A wrist joint is turned by oil that pushes on one blade fixed to its rotor. Please design the blade.

Radii are from the joint's axis; lengths from the chamber's middle.

- Rotor: 60 mm, titanium, with a recess whose floor is flat at radius 22. The recess is 28 wide and 48 long, with corners of 4.5. M5 threads, 9 deep, in its floor at ±8.5 across and 0 and ±15.5 along.
- Chamber: bore 100, length 48. The rotor floats 0.1 either way.
- Seal: one polyurethane loop, 3 high and 3.2 wide, runs round root, ends and tip.

The oil works at 207 bar, 250 at relief, on either face. The joint swings 180° at up to 75° a second, and the blade runs against fixed stops at both ends. It lies wholly in clean oil. Yearly need: 20.

At 250 bar the 20 mm that stand out of the rotor catch 25 × 20 × 48 = 24 kN. The blade fills the recess, 28 mm wide, so bending at the rotor's surface is only about 45 MPa, holes included. The recess takes the side force; six M5 screws resist the tilt with about 5 kN on the most loaded ones.

In oil there is no corrosion to fear, so 42CrMo4 steel does, milled from solid. It is tough enough for the stops.

The length is 47.7 mm: 0.15 at each end, of which the rotor's float can take 0.1. The tip is rounded to a radius of 49.85. The recess is as long as the chamber and the screws have play in their holes, so the blade could sit 0.15 off centre and rub. Set it midway, with a 0.15 mm feeler strip beside the seal at each end of the recess, tighten the screws and draw the strips out. Then neither end nor tip touches, and the loop seal closes the gaps. Its groove's floor lies 2.5 mm from the walls, so the 3 mm loop is squeezed by a sixth. The groove is 4.5 wide, so the rubber has room to spread. The screw heads sink to radius 34, well below the tip.

CAD program (build123d, mm):

```python
"""Pitch vane."""

from collections import namedtuple
from build123d import *

PITCH_SWING = 90
RUN = 0.06
Metric = namedtuple("Metric", "pitch clear head key counterbore")
METRIC = {3: Metric(0.5, 3.4, 5.5, 2.5, 6.5), 4: Metric(0.7, 4.5, 7, 3, 8), 5: Metric(0.8, 5.5, 8.5, 4, 9), 6: Metric(1, 6.6, 10, 5, 11),
          8: Metric(1.25, 9, 13, 6, 14), 10: Metric(1.5, 11, 16, 8, 18), 12: Metric(1.75, 13.5, 18, 10, 20), 16: Metric(2, 17.5, 24, 14, 26)}
Thrust = namedtuple("Thrust", "inner outer play")
WRIST_THRUST = Thrust(37.8, 41, 0.1)
Drum = namedtuple("Drum", "radius bore half circle screws m dowel port rows swing thrust")
PITCH = Drum(61, 50, 39, 55, 22, 5, (6, 43, 7.2), 17, 3, PITCH_SWING, WRIST_THRUST)
CAP_T = 10
CAP_SPIGOT = 5
VANE_WIDTH, VANE_ROOT, VANE_SEAT, VANE_SCREWS, VANE_CORNER = 28, 22, 34, 8.5, 4.5
END_PLAY = 0.05
TIP_PLAY = 0.15
LOOP_GROOVE = 4.5
LOOP_DEPTH = 2.5
X, Y, Z = Vector(1, 0, 0), Vector(0, 1, 0), Vector(0, 0, 1)


def at_x(x, spots):
    return [Vector(x, a, b) for a, b in spots]


def chamber(drum):
    """Half the length of a vane chamber."""
    return drum.half - CAP_T - CAP_SPIGOT


def vane_screws(drum):
    reach = chamber(drum) - 8.5
    return [(side * VANE_SCREWS, -reach + 2 * reach * k / (drum.rows - 1)) for k in range(drum.rows) for side in (1, -1)]


def outline(corners, plane=Plane.XY):
    """A polygon from corners (x, y) or (x, y, radius)."""
    with BuildSketch(plane) as sketch:
        with BuildLine():
            Polyline([corner[:2] for corner in corners], close=True)
        make_face()
        for x, y, radius in (corner for corner in corners if len(corner) > 2):
            fillet(sketch.vertices().sort_by_distance((x, y, 0))[0], radius)
    return sketch.sketch


def rounded(corners, radius):
    return [(x, y, radius) for x, y in corners]


def even(half):
    """A whole outline from its half above the x axis."""
    return [(x, -y, *r) for x, y, *r in half if y] + half[::-1]


def oblong(x0, x1, half, radius):
    return rounded(even([(x0, half), (x1, half)]), radius)


def slab(sketch, start, end, way=Z, mode=Mode.ADD):
    """Extrudes a sketch through the origin from start to end along way."""
    extrude(sketch.moved(Location(way * start)), end - start, dir=way, mode=mode)


def pocket(sketch, start, end, way=Z):
    slab(sketch, start, end, way, Mode.SUBTRACT)


def turned(section, mode=Mode.ADD, axis=Axis.Z):
    """Revolves a half section of (radius, height) about the z or the x axis."""
    revolve(outline(section, Plane.XZ if axis == Axis.Z else Plane.YX), axis, mode=mode)


def sunk(points, way, steps):
    """Cuts a stepped hole of (diameter, depth) corners at each point of a face that looks along way."""
    with BuildPart(mode=Mode.PRIVATE) as tool:
        turned([(0, -steps[0][1]), *[(d / 2, -depth) for d, depth in steps], (0, -steps[-1][1])])
    add([tool.part.moved(Location(Plane(point, z_dir=way))) for point in points], mode=Mode.SUBTRACT)


def cleared(points, way, m, depth, sink=0):
    """A clearance hole, counterbored by sink."""
    size = METRIC[m]
    sunk(points, way, ([(size.counterbore, 0), (size.counterbore, sink)] if sink else []) + [(size.clear, sink), (size.clear, depth)])


def vane_outline(drum, play=0, end_play=0):
    return outline(oblong(-VANE_WIDTH / 2 + play, VANE_WIDTH / 2 - play, chamber(drum) - end_play, VANE_CORNER), Plane.YZ)


def loop_outline(drum, root, proud):
    """A frame round the vane from that root to the bore; inside lies the floor of its groove."""
    with BuildSketch() as frame:
        add(outline(even([(root - proud, chamber(drum) + proud), (drum.bore + proud, chamber(drum) + proud)])))
        add(outline(even([(root + LOOP_DEPTH, chamber(drum) - LOOP_DEPTH), (drum.bore - LOOP_DEPTH, chamber(drum) - LOOP_DEPTH)])), mode=Mode.SUBTRACT)
    return frame.sketch


def loop_groove(drum, root):
    pocket(loop_outline(drum, root, 1).moved(Rot(90, 0, 0)), -LOOP_GROOVE / 2, LOOP_GROOVE / 2, Y)


drum = PITCH

with BuildPart() as blade:
    slab(vane_outline(drum, RUN / 2, drum.thrust.play + END_PLAY), VANE_ROOT, drum.bore, X)
    Cylinder(drum.bore - TIP_PLAY, 2 * drum.half, mode=Mode.INTERSECT)
    loop_groove(drum, VANE_ROOT)
    cleared(at_x(drum.bore, vane_screws(drum)), X, 5, drum.bore - VANE_ROOT, sink=drum.bore - VANE_SEAT)

result = blade.part
```
